Heat path between a thin LED board and its heat sink, in a stage light.

- The board is 184 mm across and 1 mm thick. Under each of 54 emitters a 14 mm copper island gives off 2.6 W; the step to the sink should stay under 7 K.
- The board is clamped on 13 hard seats of the sink, 0.45 mm high and 6.6 mm across at the root: one central, six at radius 51 (from 0°), six at 87.5 (from 30°). It must not bow between them, where foam in front presses it toward the sink at each emitter, through lens and holder.
- Six wires soldered in the board pass the sink in a 14 mm round port, 52.2 mm above the centre. One island, centred 62.5 mm above the centre, lies partly over the port.
- The sink's face reaches at least 94 mm from the centre.
- About 80 °C in use; placed by hand; 20,000 a year.

Under a flat board the seats fix the gap at 0.45 mm, so the choice is how soft and how thick the filler is. A 0.5 mm sheet is squeezed by a tenth, enough to touch everywhere.

Ceramic-filled silicone of 1.5 W/mK gives 0.00045 / (1.5 × 154 × 10⁻⁶) = 1.9 K/W under an island, or 5 K at 2.6 W. The island at the port loses 24 mm² to it and has 0.00045 / (1.5 × 130 × 10⁻⁶) = 2.3 K/W, or 6 K.

Softness matters as much. At a modulus of 0.3 MPa the squeeze would press a flat board with 0.03 MPa, about 800 N in all or 60 N a seat. Between seats 51 mm apart, 1 mm of FR4 cannot stay flat under that: a lasting push would lift it several tenths of a millimetre, but this one ends at the pad's free thickness. So the board does bow, by up to 0.05 mm, and the foam keeps it on the pad. At a gap of 0.5 mm the step is 5.6 K, and 6.7 K at the port, still under 7 K. But the board must not bow, and this need is missed. The sink's seats must rise to 0.5 mm, the sheet's own thickness: the pad then has no squeeze to lift the board with, the foam still presses the board on it at each emitter, and the steps are the same 5.6 K and 6.7 K. A firmer sheet would lift the board no less, and would yield less to an uneven casting.

The disc is 187 mm across, 1.5 mm beyond the board all round, which forgives hand placing. Its 7.4 mm holes clear the seats by 0.4 mm. A steel-rule die cuts outline and holes together, and the tacky faces hold the pad while the board is laid on.

CAD program (CadQuery, mm):

```python
"""Thermal pad. Its -y points up in the lamp, so the wire port is above the centre."""

import math
import cadquery as cq


def polar(radius, degrees):
    return radius * math.cos(math.radians(degrees)), radius * math.sin(math.radians(degrees))


PAD_R = 93.5
PAD_T = 0.5
BOARD_SEAT_D = 6.4
PLATE_PILLARS = [(0, 0), *(polar(radius, first + 60 * k) for radius, first in ((51, 0), (87.5, 30)) for k in range(6))]
WIRE_PORT, WIRE_PORT_D = (0, -52.2), 14
PAD_HOLES = [(PLATE_PILLARS, BOARD_SEAT_D + 1), ([WIRE_PORT], WIRE_PORT_D)]

radius = PAD_R
thickness = PAD_T
holes = PAD_HOLES

part = cq.Workplane("XY").circle(radius)
for places, d in holes:
    part = part.pushPoints(places).circle(d / 2)

result = part.extrude(thickness)
```
